A hand-held tester needs a soft surround that gives gloved hands a hold and takes the first blow when the tester falls 1 m on its side. Two hard shells meet at the datum plane z = 0 and leave a channel round the case. The channel's floor follows the case outline, about 122 x 84 mm at z = 0, and widens by 0.24 mm a side toward z = ±14. There a shoulder on each shell overhangs the floor by 0.8 mm.

At the cable end, centred on z = 0, a round cable sleeve 16.2 mm across passes through. The finished case may be at most 150 x 110 mm over everything. The shells close over this part during assembly, and our presses run one material at a time. Plan for 20,000 a year.

With single-material presses, the soft part is simplest as a moulding of its own, trapped when the shells close. TPE gives the hold and the cushion, and needs no glue here.

The band is 28 mm high and fills the channel between the shoulders. It is 4.8 mm thick at the middle, and its outside tapers 4° toward both edges, which are rounded to 2.5 mm. The inside follows the channel and is narrowest at z = 0, so a mould parted round the middle releases both halves.

Five pads on each side stand 1 mm proud, 15 mm long at 19 mm pitch and 18 mm high, with rounded rims. Over the pads the case measures 132 x 96 mm, inside the limit. A 16.2 mm hole at the cable end fits round the sleeve; a slide cores it.

The model, in FreeCAD:

```python
"""Grip band."""

import math

import FreeCAD as App
import Part
from FreeCAD import Vector

DRAFT = 1
THROUGH = 150
FACE = [(0, 58.5, 85), (39, 48.5, 14), (31, -1, 90), (37, -37, 42), (27.5, -56.5, 4)]
SKIRT_MARGIN = 5.2
GRIP_Z, GRIP_MARGIN, GRIP_DRAFT, GRIP_R = 14, 9.8, 4, 2.5
PAD_Y, PAD_PITCH, PAD_COUNT, PAD_L, PAD_Z, PAD_H = -3, 19, 5, 15, 9, 1
RELIEF_Y = 55.5
RELIEF_L = 29.5
RELIEF_D = 16.2


def symmetric(half):
    """Corners of the right side, top to bottom, and their mirror images, anticlockwise."""
    return half[::-1] + [(-x, y, r) for x, y, r in half if x]


def outline(margin, z):
    """The rounded face outline, grown by margin, at height z."""
    corners = symmetric(FACE)
    points = [Vector(x, y, z) for x, y, r in corners]
    arcs = []
    for i, (x, y, radius) in enumerate(corners):
        p = points[i]
        a = (p - points[i - 1]).normalize()
        b = (points(i + 1) if callable(points) else points[(i + 1) % len(points)]) - p
        b.normalize()
        out_a = Vector(a.y, -a.x, 0)
        out_b = Vector(b.y, -b.x, 0)
        out_mid = (out_a + out_b).normalize()
        half_turn = a.getAngle(b) / 2
        side = 1 if a.cross(b).z > 0 else -1  # -1 where the outline is hollow
        length = radius * math.tan(half_turn)
        sagitta = radius * (1 / math.cos(half_turn) - 1)
        arcs.append((
            p - a * length + out_a * margin,
            p + out_mid * (margin - side * sagitta),
            p + b * length + out_b * margin,
        ))
    edges = []
    for i, (start, middle, end) in enumerate(arcs):
        edges.append(Part.Arc(start, middle, end).toShape())
        edges.append(Part.LineSegment(end, arcs[(i + 1) % len(arcs)][0]).toShape())
    return Part.Wire(edges)


def slab(margin, z0, z1, draft=DRAFT, edge=0):
    """The case outline at z0, narrowing toward z1, where its edge may be rounded."""
    end_margin = margin - abs(z1 - z0) * math.tan(math.radians(draft))
    solid = Part.makeLoft([outline(margin, z0), outline(end_margin, z1)], True, True)
    if edge:
        solid = solid.makeFillet(edge, [e for e in solid.Edges if abs(e.CenterOfMass.z - z1) < 0.01])
    return solid


def cable_hole(d):
    return Part.makeCylinder(d / 2, RELIEF_L, Vector(0, RELIEF_Y, 0), Vector(0, 1, 0))


def grip_pads():
    limit = slab(GRIP_MARGIN + PAD_H, 0, GRIP_Z, GRIP_DRAFT)
    pads = []
    for i in range(PAD_COUNT):
        y = PAD_Y + (i - (PAD_COUNT - 1) / 2) * PAD_PITCH
        profile = Part.makePolygon([
            Vector(0, y - PAD_L / 2, 0),
            Vector(0, y + PAD_L / 2, 0),
            Vector(0, y + PAD_L / 2 - 0.5, PAD_Z),
            Vector(0, y + 0.5 - PAD_L / 2, PAD_Z),
            Vector(0, y - PAD_L / 2, 0),
        ])
        bar = Part.Face(profile).extrude(Vector(THROUGH, 0, 0))
        bar = bar.makeFillet(3, [e for e in bar.Edges if e.CenterOfMass.z > PAD_Z - 0.01 and e.Length > THROUGH - 0.01])
        sides = [f for f in bar.Faces if f.CenterOfMass.z > 0.01 and abs(f.normalAt(0, 0).x) < 0.5]

        pad = bar.common(limit).Solids[0]
        rims = []
        for e in pad.Edges:
            middle = Part.Vertex(e.valueAt((e.FirstParameter + e.LastParameter) / 2))
            if e.BoundBox.XMin > PAD_H and min(f.distToShape(middle)[0] for f in sides) < 0.001:
                rims.append(e)
        pad = pad.makeFillet(0.9 * PAD_H, rims)
        pads += [pad, pad.mirror(Vector(0, 0, 0), Vector(1, 0, 0))]
    return pads


half = slab(GRIP_MARGIN, 0, GRIP_Z, GRIP_DRAFT, GRIP_R)
half = half.multiFuse(grip_pads()).removeSplitter()
half = half.cut(slab(SKIRT_MARGIN, GRIP_Z, 0))
band = half.fuse(half.mirror(Vector(0, 0, 0), Vector(0, 0, 1))).removeSplitter()

result = band.cut(cable_hole(RELIEF_D))
Part.show(result)
```
